- Base and anchor of a hand reel that holds a helium blimp. The reel stands loose on a hall floor, or is bolted to a trolley.
- The line lifts with up to 17 N. The whole reel should weigh at least five times that; everything above this part weighs about 4 kg.
- Datum: the floor point under the axle's middle; y runs along the axle.
- Two side frames stand on it, each held by two M6 screws from above, at x = ±85, y = ±75 mm. The screws reach 9 mm below the frames' feet.
- The crank's grip ends at y = −170 mm and turns at a radius of 90 mm. A hand may push it with 200 N. The user must be able to stand on the base beside it.
- Trolley: four M10 bolts at x = ±100, y = ±150 mm.
- Room: 350 × 450 mm. Four rubber feet, 20 mm across and 5 mm high, go underneath, at x = ±125, y = ±165 mm.
- 60 a year.

This part is ballast as much as base, so it should be heavy and cheap: one flat steel plate, laser cut and powder coated. At 280 × 360 × 8 mm it weighs 0.80 dm³ × 7.85 = 6.3 kg. With the 4 kg above it the reel comes to about 10 kg, six times the 17 N lift.

The 360 mm runs along the axle. The plate then ends at y = −180 mm, 10 mm past the grip, and gives a foot somewhere to stand. A downward push on the grip also falls inside the rubber feet, so it cannot tip the reel.

The thickness gives 8 mm of thread for the M6 screws, so the frames need no nuts underneath. The screw ends stand out about 1 mm, which the 5 mm feet clear. The trolley holes are 11 mm. Corners are rounded at 18 mm. The threads are masked from the coating.

CAD program (FreeCAD, mm):

```python
"""Foot plate. The origin is the middle of its underside, 5 mm above the floor."""

import FreeCAD as App
import Part
from FreeCAD import Vector

PLATE, PLATE_CORNER = (280, 360, 8), 18  # the blimp's anchor: the reel weighs six times the 17 N that the bare hull lifts; it reaches past the grip, as a tread
FIXING_HOLES, FIXING_D = (200, 300), 11  # for M10 bolts, where it is to stand at working height on a bench or trolley
CHEEK_SCREWS = (170, 150)


def corners(pattern, middle=(0, 0)):
    return [(middle[0] + i * pattern[0] / 2, middle[1] + j * pattern[1] / 2) for i in (-1, 1) for j in (-1, 1)]


plate = Part.makeBox(*PLATE, Vector(-PLATE[0] / 2, -PLATE[1] / 2, 0))
upright = [e for e in plate.Edges if e.BoundBox.ZLength > PLATE[2] / 2]
plate = plate.makeFillet(PLATE_CORNER, upright)

holes = [Part.makeCylinder(3, PLATE[2] + 2, Vector(x, y, -1)) for x, y in corners(CHEEK_SCREWS)]  # M6
holes += [Part.makeCylinder(FIXING_D / 2, PLATE[2] + 2, Vector(x, y, -1)) for x, y in corners(FIXING_HOLES)]
plate = plate.cut(holes)

result = plate
Part.show(result)
```
